- Joins the far end of a long drive shaft to a wheel's stub axle, end to end, in a rack shuttle.
- Both ends are 20 mm in diameter, and 8 mm of air lies between them. Datum: the middle of that gap.
- Each end offers at least 24 mm of plain length. Beyond it, the shaft has a shoulder and the axle a thread.
- Each end has a parallel key, 6 × 6 × 20, in a seat 3.5 mm deep.
- The drive shaft has no bearing here: its own is 720 mm away. The part must carry this end and keep it in line.
- Torque: the drive is limited to 23 N m, all of which may go to this wheel. It reverses with every stop.
- 300 a year.

Because the shaft has no bearing at this end, a flexible coupling would let it drop. A rigid sleeve carries it on the stub axle instead.

It is turned from C45 and reamed to 20 in one pass, so both ends share one axis. Its 56 mm cover the two plain lengths of 24 and the gap of 8. One broached keyway runs right through and serves both keys.

At 23 N m a key bears 23 / 0.010 = 2,300 N. On the 14 mm between its round ends and 2.5 mm of height in the sleeve that is 66 MPa, moderate for this steel even when it reverses. An outside diameter of 36 leaves 5.2 mm over the keyway. That is also the thread for two M5 set screws, 16 to either side of the middle, which press on the keys and stop the sleeve from wandering.

The model, in build123d:

```python
"""Shaft sleeve. Rigid keyed coupling, which carries the far end of the drive shaft."""

import functools
from build123d import *

SLEEVE_D = 36
SLEEVE_L = 56
SLEEVE_KEYS = 32
DRIVE_END_D = 20
KEYS = {14: (5, 3), 15: (5, 3), 20: (6, 3.5)}  # DIN 6885: width, and depth in the shaft
LEAD_IN = 0.5
OUT = (1, 0, 0)
BOTH = (-1, 1)


def facing(point, way, across=None):
    """The place at point whose Z points along way."""
    return Location(Plane(point, x_dir=across, z_dir=way))


def section(*corners):
    """Half of a round piece, through corners (diameter, z), or (diameter, z, chamfer)."""
    with BuildSketch() as sketch:
        Polygon(*[(corner[0] / 2, corner[1]) for corner in corners], align=None)
        for d, z, *edge in corners:
            if edge:
                chamfer(sketch.vertices().sort_by_distance((d / 2, z, 0))[0], edge[0])
    return Plane.XZ * sketch.sketch


def bush(bore, outside, z0, z1, edge=LEAD_IN):
    return section((bore, z0, edge), (outside, z0, edge), (outside, z1, edge), (bore, z1, edge))


def block(x0, x1, y0, y1, z0, z1, mode=Mode.ADD):
    with Locations(((x0 + x1) / 2, (y0 + y1) / 2, (z0 + z1) / 2)):
        Box(abs(x1 - x0), abs(y1 - y0), abs(z1 - z0), mode=mode)


@functools.cache
def drill_shape(steps):
    with BuildPart() as tool:
        revolve(section((0, 0), *[(d, -depth) for d, depth in steps], *[(0, -steps[-1][1])] * bool(steps[-1][0])), Axis.Z)
    return tool.part


def holes(points, way, steps):
    """Holes whose mouths at points look along way; steps are (diameter, depth) down the hole."""
    tool = drill_shape(steps)
    with Locations(*[facing(point, way) for point in points]):
        add(tool, mode=Mode.SUBTRACT)


def plain(d, depth):
    return (d, 0), (d, depth)


def key_top(d):
    return d / 2 - KEYS[d][1] + KEYS[d][0]


def keyway(d, z0, z1):
    """A key's way in a hub along Z, on its +X side."""
    block(0, key_top(d) + 0.3, -KEYS[d][0] / 2, KEYS[d][0] / 2, z0, z1, Mode.SUBTRACT)


with BuildPart() as part:
    revolve(bush(DRIVE_END_D, SLEEVE_D, -SLEEVE_L / 2, SLEEVE_L / 2, 1), Axis.Z)
    keyway(DRIVE_END_D, -SLEEVE_L / 2, SLEEVE_L / 2)
    holes([(SLEEVE_D / 2, 0, way * SLEEVE_KEYS / 2) for way in BOTH], OUT, plain(5, SLEEVE_D / 4))

result = part.part
```
